Two a year: the lid of the box for a climbing robot's main controller.

Datum: the board's centre; z = 0 is its underside, which is also where the lid meets the seal.
- Board 114 x 62 x 1.6 mm, held by four 2.9 x 9.5 mm pan-head screws at (±52, ±26) that end in the box.
- The box's rim is 2.5 mm wide, starts 0.5 mm outside the board, and carries a 1.5 mm foam gasket. It lies 1 mm below z = 0.
- Sealed sockets, mouths at z = 18.6: seven at y = 23.5, 13 mm apart about the centre, each needing 9.5 x 12.1 mm. At y = −23.5: 13.6 x 12.9 at x = −19, 9.2 x 8.1 at −2, 13.9 x 10.9 at 18, 9.5 x 10.1 at 36.
- A 12 mm threaded power inlet at (−39, −22), with a sealing flange 16 mm across at z = 14.5 and a nut outside.
- Spray from all sides.

Eleven sockets and a power inlet have to come through without letting spray in. For two lids a year I print it in PA12, which is tough enough for the inlet's nut.

The lid measures 120 x 68 mm and is 16 mm high. Its walls are 2.5 mm thick, the same as the box's rim, so the gasket is pressed over its whole width. Four wells stand on the board and stop the lid at z = 0. The foam then goes from 1.5 to 1 mm, however hard the screws are turned. The wells are open to the spray, though, and their 3.4 mm holes leave 0.25 mm round each screw, inside the gasket, where water would get in. So each screw goes in with a bead of silicone under its head, renewed whenever the lid has been off.

The top is 1.5 mm thick, with its underside at 14.5 mm, just where the inlet's flange seals. A 12.3 mm hole takes the thread, and the nut draws the flange up against the lid. Each socket stands 2.6 mm proud in a window of its own, closed with silicone. The seven like sockets leave 3.5 mm bars between them, which keep that edge stiff.

CAD program (FreeCAD, mm):

```python
"""Controller lid."""

import FreeCAD as App
import Part
from FreeCAD import Vector

DOWN = Vector(0, 0, -1)
CLEAR = {3: 3.4, 4: 4.5, 5: 5.5, 6: 6.6, 22: 22.3}  # clearance holes; this lid uses only the 3.4 mm one
LEAD_IN = 0.3


def mirrored(x, y):
    return [(sx * x, sy * y) for sx in (-1, 1) for sy in (-1, 1)]


BOARD_T = 1.6
BOARD_R = 2
COVER_WALL = 1.5
COVER_GAP = 0.5
WELL_D = 6.2
SOCKET = {2: (9.2, 8.1), 3: (9.5, 10.1), 4: (9.5, 12.1), 6: (13.9, 10.9), 8: (13.6, 12.9)}  # room for a sealed JST JWPF socket, by its pins
MAIN_BOARD = (114, 62)
MAIN_BOARD_HOLES = mirrored(52, 26)
MAIN_COVER_H = 16
MAIN_ROW_Y = 23.5
BOX_WALL = 2.5
MAIN_BUS = [13 * (i - 3) for i in range(7)]  # x of seven like sockets, for the feet and the valve terminals
MAIN_SOCKETS = {"tether": (-19, 8), "valves": (-2, 2), "actuator": (18, 6), "reeds": (36, 3)}  # x, pins
POWER_AT = (-39, -22)
POWER_THREAD = 12


def bore(d, depth, at):
    return Part.makeCylinder(d / 2, depth, at, DOWN)


def seat(d, depth, at, lead_in=LEAD_IN):
    """A bore that takes another piece."""
    return [bore(d, depth, at), Part.makeCone(d / 2 + lead_in, d / 2, lead_in, at, DOWN)]


def rounded_box(length, width, height, radius):
    """Stands on z = 0, centred on the z axis, with its upright edges rounded."""
    box = Part.makeBox(length, width, height, Vector(-length / 2, -width / 2, 0))
    upright = [e for e in box.Edges if abs(e.CenterOfMass.z - height / 2) < 0.001]
    return box.makeFillet(radius, upright)


def around(size, margin, height):
    return rounded_box(size[0] + 2 * margin, size[1] + 2 * margin, height, BOARD_R + margin)


def cover(size, height, wall, holes, sockets):
    """Lies over a board whose underside is z = 0. The board's screws sit in its wells; each socket stands through a window
    of its own, which a bead of silicone closes, and takes its plug outside."""
    lid = around(size, COVER_GAP + wall, height)
    lid = lid.makeFillet(2, [e for e in lid.Edges if e.CenterOfMass.z > height - 0.001])
    lid = lid.cut(around(size, COVER_GAP, height - COVER_WALL))

    tops = [Vector(x, y, height) for x, y in holes]
    lid = lid.fuse([Part.makeCylinder(WELL_D / 2 + 1.1, height - BOARD_T, top, DOWN) for top in tops]).removeSplitter()
    cuts = []
    for top in tops:
        cuts.append(bore(WELL_D, height - BOARD_T - COVER_WALL, top))
        cuts.append(bore(CLEAR[3], height, top))  # a bead of silicone under the screw's head closes it

    for x, y, pins, turn in sockets:
        window = rounded_box(*SOCKET[pins], COVER_WALL, 1)
        window.Placement = App.Placement(Vector(x, y, height - COVER_WALL), App.Rotation(Vector(0, 0, 1), turn))
        cuts.append(window)
    return lid.cut(cuts)


def make_controller_lid():
    sockets = [(x, MAIN_ROW_Y, 4, 0) for x in MAIN_BUS] + [(x, -MAIN_ROW_Y, pins, 0) for x, pins in MAIN_SOCKETS.values()]
    lid = cover(MAIN_BOARD, MAIN_COVER_H, BOX_WALL, MAIN_BOARD_HOLES, sockets)
    # the inlet's nut draws its flange and seal against the underside
    lid = lid.cut(seat(POWER_THREAD + 0.3, COVER_WALL, Vector(*POWER_AT, MAIN_COVER_H)))
    return lid.removeSplitter()


result = make_controller_lid()
Part.show(result)
```
